This part closes the tail of a small drone's battery bay and keeps the 1.85 kg pack from sliding out, in light rain and through hard landings that push it back at 4 g, or 73 N. It rests on the ends of four M3-tapped pillars, 42 mm to each side of the middle at heights 0 and 40 mm; the pack's end, 76 mm wide, reaches from height -8 to 56 mm and stops 2 mm short of the pillar ends, with a 3 mm foam pad to go between. Two 6 mm leads leave the pack 6 mm to each side of the middle at height 31 mm, a 20 mm wide pull loop leaves at height 46 mm, and crews in gloves must open the bay without tools or loose pieces, on 150 craft a year.

A flat plate is enough, as the pillars already stand in one plane. I rout it from 1.5 mm phenolic laminate, which doesn't conduct beside the battery leads. It measures 97 x 66 mm and covers the pack's end.

A notch 22 mm wide and 31 mm deep, open at the top, lets leads and loop pass, so the door comes off with the battery still plugged in. Its floor is at height 27 mm, 1 mm under the leads. All corners have a 4 mm radius.

Four 5.5 mm holes are reamed for press-in retainers of captive thumb screws. The band under the notch is 35 mm high. If it takes the whole 73 N through a 72 mm pad over the 84 mm span, the moment is 876 N mm and the stress 67 MPa. The laminate stands that, but bows by some millimetres, which I accept for a brief knock.

CAD program (FreeCAD, mm):

```python
"""Battery door. Stands off the tail on four pillars; the battery's leads and loop pass its notch. The origin is the plate's middle, at height 25 mm, and y points up."""

import FreeCAD as App
import Part
from FreeCAD import Vector

CAPTIVE_HOLE = 5.5
SIDES = (1, -1)
PANEL = 1.5
DECK = 40
PLATE_R = 2
TIE_X = 42
DOOR, DOOR_Z, DOOR_NOTCH = (97, 66), 25, (22, 31)


def both(points):
    """Each point and its twin on the left."""
    return [(side * x, *rest) for x, *rest in points for side in SIDES]


def holes(d, places):
    return [Part.makeCylinder(d / 2, PANEL + 2, Vector(x, y, -1)) for x, y in places]


DOOR_SCREWS = both([(TIE_X, 0), (TIE_X, DECK)])

door = Part.makeBox(DOOR[0], DOOR[1], PANEL, Vector(-DOOR[0] / 2, -DOOR[1] / 2, 0))
notch = Part.makeBox(
    DOOR_NOTCH[0], 2 * DOOR_NOTCH[1], PANEL + 2,
    Vector(-DOOR_NOTCH[0] / 2, DOOR[1] / 2 - DOOR_NOTCH[1], -1),
)
door = door.cut(notch)
corners = [e for e in door.Edges if abs(e.Vertexes[0].Z - e.Vertexes[-1].Z) > PANEL / 2]
door = door.makeFillet(2 * PLATE_R, corners)
door = door.cut(holes(CAPTIVE_HOLE, [(x, z - DOOR_Z) for x, z in DOOR_SCREWS]))

result = door
Part.show(result)
```
